A servo raises and lowers a drone's leg through this lever and a link. The lever turns through 135° in two flanged bushes, 3 mm long with 8 mm bores, whose inner faces are 36 mm apart. Midway between them, the link's fork, 6.4 mm wide inside, takes hold of it with a 4 mm pin at 13.5 mm from the axis. From behind, the servo's 25-tooth spline, 5.9 mm across, reaches 3.6 mm into its end. The servo gives 2 N m at most. In a landing the link pushes with 240 N, nearly straight at the axis, and none of that may reach the servo. The link then stands 8° over centre and lies against a fixed stop. Two per craft make 600 a year.

To keep the landing load off the servo, the crank has a journal at each end and runs in its own bushes; the spline only turns it. At 8° over centre the push would still turn the crank with 0.45 N m, and the link's stop takes that. Shaft and lever are one piece of 7075, milled from a block, with the spline broached.

The 10 mm shaft bends under 240 N between the bushes with about 23 MPa. The journals are 7.95 mm, and the shoulders stand 35.6 mm apart, 0.2 short of each bush's flange. The lever is 6 mm thick in the 6.4 fork, with a 4.05 hole in which the pin turns.

The spline is 4.2 deep, over a round pilot that gives the broach room for its chips. It leaves only 1 mm of wall in the journal, but 2 N m twists that with just 29 MPa.

The model, in build123d:

```python
"""Crank. Runs in a bush at each end, and these take the link's thrust. The servo's spline, in its rear end at z = 0, only turns it."""

import math
from build123d import *

def cos(angle):
    return math.cos(math.radians(angle))


def sin(angle):
    return math.sin(math.radians(angle))


def polar(start, length, angle):
    return (start[0] + length * cos(angle), start[1] + length * sin(angle))


EDGE = 0.3
SHEET = 1.5
LUG_R = 4.5
LUG_T = 6
BOX_WIDTH = 38
CRANK = 13.5
CRANK_HUB_R, CRANK_SHAFT_D, CRANK_PLAY, CRANK_END_PLAY = 5.5, 10, 0.05, 0.2
BUSH_BORE = 8
BUSH_SHANK = 2
BUSH_FLANGE_T = 1
DOWEL_D = 4
DOWEL_PLAY = 0.05
SERVO_UP = 10
SERVO_EAR_T = 2.5
SERVO_COLLAR = 1.6
SPLINE_D = 5.9
SPLINE_ROOT = 5.4
SPLINE_TEETH = 25
SPLINE_PLAY = 0.04
SPLINE_DEPTH, SPLINE_PILOT, SERVO_SPACER = 4.2, 6.5, 10
CRANK_SEAT = SERVO_UP + SERVO_COLLAR + 0.2
SERVO_BACK = SHEET + SERVO_SPACER + SERVO_EAR_T
CRANK_MID = BOX_WIDTH / 2 + SERVO_BACK - CRANK_SEAT
CRANK_TOP = CRANK_MID + BOX_WIDTH / 2 + BUSH_SHANK
CRANK_SHOULDERS = [CRANK_MID + s * (BOX_WIDTH / 2 - BUSH_FLANGE_T - CRANK_END_PLAY) for s in (-1, 1)]


def rounded(corners):
    """A sketch through corners (x, y, radius)."""
    with BuildSketch() as shape:
        Polygon(*[c[:2] for c in corners], align=None)
        for x, y, radius in corners:
            if radius:
                fillet(shape.vertices().sort_by_distance((x, y, 0))[0], radius)
    face = shape.sketch.face()
    return face if face.normal_at().Z > 0 else -face


def half_section(points):
    """A sketch of (radius, z) for a revolve about z."""
    return Plane.XZ * rounded([(*p, 0)[:3] for p in points])


def spline(play=0):
    return [polar((0, 0), ((SPLINE_ROOT if k % 2 else SPLINE_D) + play) / 2, 180 * k / SPLINE_TEETH) for k in range(2 * SPLINE_TEETH)]


def lever(hub_r, end, end_r):
    """A sketch of two circles and their tangents, the first at the origin."""
    heading, length = math.degrees(math.atan2(end[1], end[0])), math.hypot(*end)
    turn = math.degrees(math.acos((hub_r - end_r) / length))
    a, b, c, d = polar((0, 0), hub_r, heading - turn), polar(end, end_r, heading - turn), polar(end, end_r, heading + turn), polar((0, 0), hub_r, heading + turn)
    with BuildSketch() as shape:
        with BuildLine():
            Line(a, b)
            ThreePointArc(b, polar(end, end_r, heading), c)
            Line(c, d)
            ThreePointArc(d, polar((0, 0), -hub_r, heading), a)
        make_face()
    return shape.sketch


shaft, journal, pilot, (rear, front) = CRANK_SHAFT_D / 2, (BUSH_BORE - CRANK_PLAY) / 2, SPLINE_ROOT / 2, CRANK_SHOULDERS
with BuildPart() as crank:
    revolve(half_section([(0, 0), (journal - EDGE, 0), (journal, EDGE), (journal, rear), (shaft, rear), (shaft, front), (journal, front),
                          (journal, CRANK_TOP - EDGE), (journal - EDGE, CRANK_TOP), (0, CRANK_TOP)]), Axis.Z)
    extrude(Pos(0, 0, CRANK_MID) * lever(CRANK_HUB_R, (CRANK, 0), LUG_R), amount=LUG_T / 2, both=True)
    revolve(half_section([(0, 0), (pilot, 0), (pilot, SPLINE_PILOT), (0, SPLINE_PILOT + 0.6 * pilot)]), Axis.Z, mode=Mode.SUBTRACT)
    with BuildSketch():
        Polygon(*spline(SPLINE_PLAY), align=None)
    extrude(amount=SPLINE_DEPTH, mode=Mode.SUBTRACT)
    with Locations((CRANK, 0, CRANK_MID)):
        Hole((DOWEL_D + DOWEL_PLAY) / 2)

result = crank.part
```
